Design the piece that holds a board camera between a racing quadcopter's decks, 30 mm apart, at 0, 7.5 or 15 degrees back. Take as datum a line 0.1 mm ahead of the rear edge of the lower deck's slot, at that deck's top face: the slot is 8.5 × 2.15 mm through 1.5 mm; the upper deck, 0.9 mm thick, has slots 11.5 × 1.70, 11.5 × 1.83 and 7.2 × 1.99 mm, centred 0.75 ahead, 3.25 behind and 7.4 behind. A 3 mm rubber seat with a 9 mm window lies on the lower deck, posts leave 25.5 mm of width, and the camera, 22 mm square, has a 14 mm barrel and two M2 threads, one 8 mm up and 8 mm to one side of its axis, the other 8 mm down and 8 mm to the other side; a fall pushes the 12 g assembly with 30 N, and 2,000 are needed yearly.

A flat plate with a tenon at each end locks the angle by shape, not friction. It is routed from 1.5 mm phenolic laminate, which fits every slot.

The foot reaches 2.5 mm below the lower deck's top face and the upper tenon ends at 32 mm, so both pass right through while upright. The sole, at 2.3 mm, squeezes the rubber by 0.7 mm, which holds the shoulders up against the upper deck.

The shoulders lie at 30.06 mm, for the upright and middle settings. Leaning to 15 degrees loses height, so a step at 30.66 mm bears instead: it enters the two long slots but not the 7.2 mm one.

The 24 mm width clears the posts by 0.75 mm each side. The lens hole is 14.4 mm, centred at 18 mm. Beside it 9.6 mm of width remains, where 30 N gives 30 × (18 × 12 / 30) / 3.6 = 60 MPa. Tenon tips are chamfered 0.3 mm to find their slots.

The part in build123d (millimetres):

```python
"""Camera plate, lying on its front face: y is the height above the lower deck's top face, and the datum line is y = 0 on the rear face, z = 1.5."""

import math
from build123d import *

BOTTOM_T = 1.5
STANDOFF_L = 30
M2_CLEAR = 2.2
CORNER_R = 1  # least inside radius, a little over the router bit's
TILT = 7.5
TAB_SLOT_LENGTHS = (11.5, 11.5, 7.2)
TAB_W, TAB_TOP, STEP_W = 4, 32, 8.4
FOOT_W = 7
FOOT_L = 2.5
CAMERA_SEAT = (8, 24, 3)
SEAT_SQUEEZE = 0.7
CAMERA_PLATE_W = 24
LENS_HEIGHT, LENS_HOLE_D = 18, 14.4
CAMERA_SCREW_AT = 8
LEAD_IN = 0.3  # chamfer at the tip of a tenon
CAMERA_SCREWS = [(CAMERA_SCREW_AT, CAMERA_SCREW_AT), (-CAMERA_SCREW_AT, -CAMERA_SCREW_AT)]
TILTS = [math.radians(k * TILT) for k in range(len(TAB_SLOT_LENGTHS))]
SHOULDER_H, STEP_H = ((STANDOFF_L - BOTTOM_T * math.sin(a)) / math.cos(a) for a in TILTS[1:])

sole, rise = CAMERA_SEAT[2] - SEAT_SQUEEZE, STEP_H - SHOULDER_H
with BuildPart() as plate:
    with BuildSketch() as blank:
        with Locations((0, sole)):
            RectangleRounded(CAMERA_PLATE_W, SHOULDER_H - sole, CORNER_R, align=(Align.CENTER, Align.MIN))
            Rectangle(FOOT_W, sole + FOOT_L, align=(Align.CENTER, Align.MAX))
        with Locations((0, SHOULDER_H)):
            Trapezoid(STEP_W + 2 * rise, rise, 45, align=(Align.CENTER, Align.MIN))
            Rectangle(TAB_W, TAB_TOP - SHOULDER_H, align=(Align.CENTER, Align.MIN))
        roots = [(side * width / 2, y) for width, y in ((FOOT_W, sole), (STEP_W + 2 * rise, SHOULDER_H), (TAB_W, STEP_H)) for side in (-1, 1)]
        fillet([blank.vertices().sort_by_distance(root)[0] for root in roots], CORNER_R)
        tips = blank.vertices().group_by(Axis.Y)
        chamfer(tips[0] + tips[-1], LEAD_IN)
    extrude(amount=BOTTOM_T)
    with Locations((0, LENS_HEIGHT)):
        Hole(LENS_HOLE_D / 2)
        with Locations(*CAMERA_SCREWS):
            Hole(M2_CLEAR / 2)

result = plate.part
```
